A robot joint in a steamy kitchen has a removable plastic cap. This seal closes the seam between cap and cast housing, and is replaced when worn.

- The seam is flat and round, 118 mm across outside.
- The cap's locating lip stands inside the seal, 112.8 mm across.
- With the cap home, the gap is 2 mm, set by hard contact elsewhere.
- Only two or three small screws near the middle pull the cap down, so the seal must yield easily.
- Splash-tight, no pressure.
- It stays on the cap when that comes off.
- 1,500 a year.

Two or three small screws cannot press a solid rubber ring evenly, so I take soft closed-cell foam. It is 3 mm thick and is squeezed to 2 mm, a third, which takes up the unevenness of a painted casting and a moulded cap.

The ring is 117.8 mm outside, 0.1 mm a side behind the housing's edge, so that it doesn't bulge far out of the seam. Its 112.8 mm bore fits round the cap's lip, which centres it. That leaves a band 2.5 mm wide. A steel-rule die cuts it from sheet in one stroke, and an adhesive face holds it to the cap.

The model, in build123d:

```python
"""Large cap gasket."""

from build123d import *

class Sizes:
    """A list of named sizes."""

    def __init__(self, **sizes):
        self.__dict__.update(sizes)


NECK_PLAY = 0.07
SEAL_STEP = 0.5
SEAL_LAND = 1
GASKET = 3
SQUEEZED = 2
JOINT_GAP = 0.5
BAND_SHEET = 0.8
SHIM = 0.15
CUP_PILOT = 1.5
GROMMET_WEB = 1.5
GROMMET_LIP = 2
RING_WIDE = 13
RING_PROUD = 2
CASE_FLANGE = 5
SEAL_WIDE = 4
CARRIER_WALL = 3
CARRIER_FLOOR = 11
PLATE_THICK = 9
ENCODER_HUB = 3.5
ENCODER_GAP = 0.5
ENCODER_PLATE = 5
V_COLLAR = Sizes(high=1.5, wide=2)  # on the cable tube, behind the V-ring
READER = Sizes(inner=17, outer=29.5, thick=3.5, span=50, screw_r=26, screws=(-18, 18), angles=(232, 307))
BOARD_POST = 12
CLIP = Sizes(d=6, wide=10, thick=1.2, foot=2.6, reach=11, end=4, angle=105)
CLIP_HIGH = CLIP.d / 2 + CLIP.thick
BOARD_THICK = 1.6


def gland(bore, start, cord, wide, deep):
    """An O-ring's groove in a piston that fits a bore."""
    return Sizes(bore=bore, start=start, cord=cord, wide=wide, root=bore - 2 * deep, seat=Pos(0, 0, start + wide / 2))


def cartridge(**sizes):
    """The sizes of one drive, with the stations along its axis."""
    j = Sizes(**sizes)
    j.neck_d, j.neck = 2 * (j.r - BAND_SHEET), j.band - JOINT_GAP
    j.reach, j.seal_bore = j.neck + 1, j.spigot - 2 * SEAL_STEP
    j.neck_gland = gland(j.seal_bore, SEAL_LAND - j.reach, *j.neck_seal)
    j.pilot = j.reach - SEAL_LAND - j.neck_gland.wide - 1.3
    j.grommet_z = j.front - GROMMET_LIP - GROMMET_WEB
    j.flange_end, j.clip_r = -JOINT_GAP - j.reach, j.dish / 2 + CLIP.end
    j.loop_r, j.loop_z = j.clip_r - CLIP.reach, j.flange_end - CLIP_HIGH
    j.cup_z = j.front + RING_WIDE
    j.roller_z = (j.front + RING_PROUD + j.cup_z) / 2
    j.shim_z = j.cup_z - CUP_PILOT
    j.boss_z = j.shim_z + SHIM + j.boss_thick
    j.seat_z = j.cup_z + CASE_FLANGE
    j.spline_z = j.cup_z + j.cup_long
    j.carrier_z = j.spline_z + j.spline_wide
    j.carrier_d = j.stator + 2 * CARRIER_WALL
    j.tie_seat = j.carrier_z + CARRIER_FLOOR - j.screw - 0.5
    j.seat_d = j.case_d + 1
    j.bearing_z = j.carrier_z + 1 + SEAL_WIDE
    j.stack_z = j.carrier_z + CARRIER_FLOOR + 1 + j.coil
    j.rear_bearing_z = j.stack_z + j.stack + 3
    j.plate_z = j.stack_z + j.stack + j.coil + 1
    j.brake_z = j.plate_z + PLATE_THICK
    j.encoder_z = j.brake_z + j.post
    j.square_z, j.shaft_end = j.brake_z - 0.5, j.encoder_z - READER.thick - ENCODER_GAP + ENCODER_HUB
    j.ring_z = j.encoder_z + ENCODER_PLATE + READER.thick + ENCODER_GAP - ENCODER_HUB
    j.board_z = j.encoder_z + ENCODER_PLATE + BOARD_POST
    j.tube_end = j.board_z - 4
    j.board_top = j.board_z + BOARD_THICK
    j.post_r, j.lead_r = j.stator / 2 - 3, j.stator / 2 - 3.5
    j.shaft_bore = j.tube_d + 1
    j.v_long, j.v_collar = 1.5 * j.v_ring, j.tube_d + 2 * V_COLLAR.high
    return j


LARGE = cartridge(
    name="Large", r=58, band=13, spigot=102, mouth_bore=110, track=100, front=2, count=8, screw=4, neck_screws=20, flange_play=NECK_PLAY, out_screw=5, out_pcd=58, dish=76, web=6,
    ring_d=90, ring_flange=3.5, rollers=74, case_d=91, case_bore=83, ledge=10, flange_d=108, flange_pcd=100, seat_long=10,
    teeth_d=63.5, cup_long=22, spline_d=85, spline_wide=10, spline_pcd=75, tie_head=7.9, boss_d=40, boss_thick=5, boss_pcd=30, boss_pins=2,
    tube_d=22, tube_seat=20, tube_journal=20, ring_seat=19, tube_bore=16, tube_bearing=27, v_ring=4, nose_d=28, tail_d=26, flat=0.8,
    stator=85, stack=18, coil=5.5, rim=2.2, air_gap_d=63, rotor_bore=51, journal=30, bearing_d=42, seal_d=37, wave=(41.6, 35, 0.5, 2), wire=1.9, lead_bore=4.2,
    brake_d=70, brake_long=16.5, brake_seat=10, post=25, encoder_plate_d=88, ratio=100, rated=133, peak=204, speed=180,
    neck_seal=(1.5, 2, 1.2), grommet=Sizes(hole=20, bore=15, d=25), lengths=Sizes(tie=25, cup=12, output=12, seat=16, brake=16, encoder=35))
LIP = Sizes(inset=2.6, thick=1.3, deep=1.2, play=0.25, taper=0.1)  # a cap's lip stands in a rebate of the housing
LARGE_CAP = ((SQUEEZED, 58.7, 0), (18, 55.5, 0.5), (35, 51, 1.8), (49, 45, 4), (56, 39, 7), (59, 32, 12))
LARGE_HOUSING = Sizes(drive=LARGE, joins=LARGE, mouth=72, belly=2.5, seam=42, seam_r=59, branch=64, cap=LARGE_CAP)
UP = (Align.CENTER, Align.CENTER, Align.MIN)
h = LARGE_HOUSING
outer = h.seam_r - 0.1
inner = h.seam_r - LIP.inset

with BuildPart() as gasket:
    Cylinder(outer, GASKET, align=UP)
    Hole(inner)

result = gasket.part
```
